This is the drive wheel of a small indoor robot car, 100,000 a year and cheap. It holds a bought silicone O-ring, 20 x 1.8 mm, as its tyre, and must roll at 25 mm over it.

Measure from the outer face of the axle's bearing block, outward. The steel axle is 2 mm in diameter and ends at 5.3 mm. It is knurled to 2.08 mm over the crests from 0.5 to 4.5 mm from that end. The wheel should run 0.2 mm off the block and stay within 7.5 mm of it. The car's body ends 0.2 mm inboard of the block's face and lies 8.4 to 10 mm above the axle, so the rim passes beside it.

The worst loads are 75 N upward at the tyre and 0.06 N m when a running wheel is grabbed. Pupils press it on in a vice and can't measure depth.

Depth has to set itself, so the bore is blind: the axle bottoms on a 1.5 mm floor and the hub's end is then 0.2 mm from the block. PP is cheap and tough enough to be pressed over a knurl. It is injection moulded, with two jaws that open sideways to free the tyre's groove.

The groove's floor is 21.5 mm in diameter. It stretches the 20 mm ring by 7.5%, which holds it without glue, and the tyre stands 0.5 mm proud of the 24 mm rim.

The bore is 1.98 mm, 0.1 mm tight on the knurl's crests, with a 0.3 mm lead-in. At 0.06 N m the knurl carries 60 N over about 25 mm², or 2.4 MPa. The hub is 5 mm in diameter, so 1.5 mm of wall backs the press. The rim is only 3.9 mm wide, which leaves 3.1 mm to the body's edge.

CAD program (OpenSCAD, mm):

```openscad
// Wheel. The crown of the outer face is at z = 0 and the hub points to +z.

$fn = 96;

BOARD_W = 72;
TYRE_CORD = 1.8;
TYRE_SEAT_D = 21.5; // stretches the ISO 3601 O-ring 20 x 1.8 by 7.5 %
WHEEL_D = 24;
WHEEL_CROWN = 0.3;
WHEEL_FLANGE = 0.9;
WHEEL_EDGE_R = 0.5;
WHEEL_HUB_D = 5;
WHEEL_FLOOR = 1.5; // the axle's end stops on it
KNURL_D = 2.08; // over the crests of the axle's knurl
PRESS_BORE_D = KNURL_D - 0.1; // 0.1 tight on the crests, 0.02 on the plain axle
LEAD_IN = 0.3;
DRAFT = 1;
END_PLAY = 0.6; // the axle's whole end play; a third of it is the gap between the hub and the bearing block
SLEEVE_L = 5.4;
SLEEVE_YS = [26.5, 6.5];
WHEEL_Y = BOARD_W / 2;
TYRE_OFFSET = WHEEL_CROWN + WHEEL_FLANGE + TYRE_CORD / 2;
WHEEL_W = TYRE_OFFSET + TYRE_CORD / 2 + WHEEL_FLANGE;
WHEEL_L = WHEEL_Y - SLEEVE_YS[0] - SLEEVE_L / 2 - END_PLAY / 3;

rim_r = WHEEL_D / 2;
hub_r = WHEEL_HUB_D / 2;
hub_end_r = hub_r - (WHEEL_L - WHEEL_W) * tan(DRAFT);
crown_r = (pow(rim_r, 2) + pow(WHEEL_CROWN, 2)) / (2 * WHEEL_CROWN);
crown_steps = 12; // from the axis to the rim
eps = 0.01;

module disc_section() {
    crown = [
        for (i = [-crown_steps : crown_steps])
            let (x = rim_r * i / crown_steps)
            [x, crown_r - sqrt(pow(crown_r, 2) - pow(x, 2))]
    ];
    polygon(concat(crown, [[rim_r, WHEEL_W], [-rim_r, WHEEL_W]]));
}

module hub_section() {
    polygon([
        [-hub_r, WHEEL_FLOOR],
        [hub_r, WHEEL_FLOOR],
        [hub_r, WHEEL_W],
        [hub_end_r, WHEEL_L],
        [-hub_end_r, WHEEL_L],
        [-hub_r, WHEEL_W],
    ]);
}

module bore_section() {
    polygon([
        [-eps, WHEEL_FLOOR],
        [PRESS_BORE_D / 2, WHEEL_FLOOR],
        [PRESS_BORE_D / 2, WHEEL_L - LEAD_IN],
        [PRESS_BORE_D / 2 + LEAD_IN, WHEEL_L],
        [PRESS_BORE_D / 2 + LEAD_IN, WHEEL_L + eps],
        [-eps, WHEEL_L + eps],
    ]);
}

module tyre_groove_section() {
    hull()
        for (x = [TYRE_CORD / 2, TYRE_CORD * 3 / 2])
            translate([TYRE_SEAT_D / 2 + x, TYRE_OFFSET])
                circle(d = TYRE_CORD);
}

module wheel_section() {
    intersection() {
        difference() {
            // fillet between the hub and the flange
            offset(r = -WHEEL_EDGE_R) offset(delta = WHEEL_EDGE_R)
                union() {
                    // rounded edges of the rim
                    offset(r = WHEEL_EDGE_R) offset(delta = -WHEEL_EDGE_R)
                        disc_section();
                    hub_section();
                }
            bore_section();
            tyre_groove_section();
        }
        translate([0, -1])
            square([rim_r + 1, WHEEL_L + 2]);
    }
}

rotate_extrude()
    wheel_section();
```
